In a servo motor wound in star, six coil ends meet at one neutral point. This conductor joins them.

- Coil tails: Ø1.0 mm copper wire, 1.1 mm over its enamel, standing parallel to the motor axis at radius 37 mm, at 45°, 105°, 165°, 225°, 285° and 345°. They are soldered in.
- Going round, the tails belong to phases A, B, C, A, B, C. Each carries half its phase current: 6.9 A continuously and 22 A at peak.
- It lies on a plastic ring that can be recessed to suit, between a collar at radius 31.4 mm and an insulating rib at 39.4 mm.
- Surroundings reach 120 °C.
- 5,000 a year.

Every three neighbouring tails add up to zero current, so no stretch of the bar carries more than one tail's share. It needn't close into a full ring: an arc from the first tail to the last, with 3° and a round end of 1.8 mm radius past each, is enough.

I stamp it from 1 mm copper strip, pierced and blanked flat. It is 3.6 mm wide, from radius 35.2 to 38.8, which stays clear of both collar and rib. The holes are 1.4 mm, which passes the enamelled wire and leaves 0.2 mm for solder all round the bare copper.

The weakest section is beside a hole: (3.6 − 1.4) x 1 = 2.2 mm². There 6.9 A gives 3.1 A/mm², and the 22 A peak gives 10 A/mm² for a short time.

The model, in build123d:

```python
"""Star bar."""

import math
from build123d import *

TEETH = 12
TOOTH_ANGLES = [(k + 0.5) * 360 / TEETH for k in range(TEETH)]
BAR_W = 3.6
BAR_T = 1
STAR_R = 37
TAIL_HOLE = 1.4
STAR_ANGLES = TOOTH_ANGLES[1::2]


def polar(radius, angle):
    return radius * math.cos(math.radians(angle)), radius * math.sin(math.radians(angle))


BAR_END = 3  # degrees from the last hole to the centre of the round end


def star_bar_outline(width):
    with BuildSketch() as outline:
        SlotArc(CenterArc((0, 0), STAR_R, STAR_ANGLES[0] - BAR_END, STAR_ANGLES[-1] - STAR_ANGLES[0] + 2 * BAR_END, mode=Mode.PRIVATE), width)
    return outline.sketch


with BuildPart() as bar:
    extrude(star_bar_outline(BAR_W), BAR_T, dir=(0, 0, 1))
    with Locations(*[polar(STAR_R, a) for a in STAR_ANGLES]):
        Hole(TAIL_HOLE / 2)

result = bar.part
```
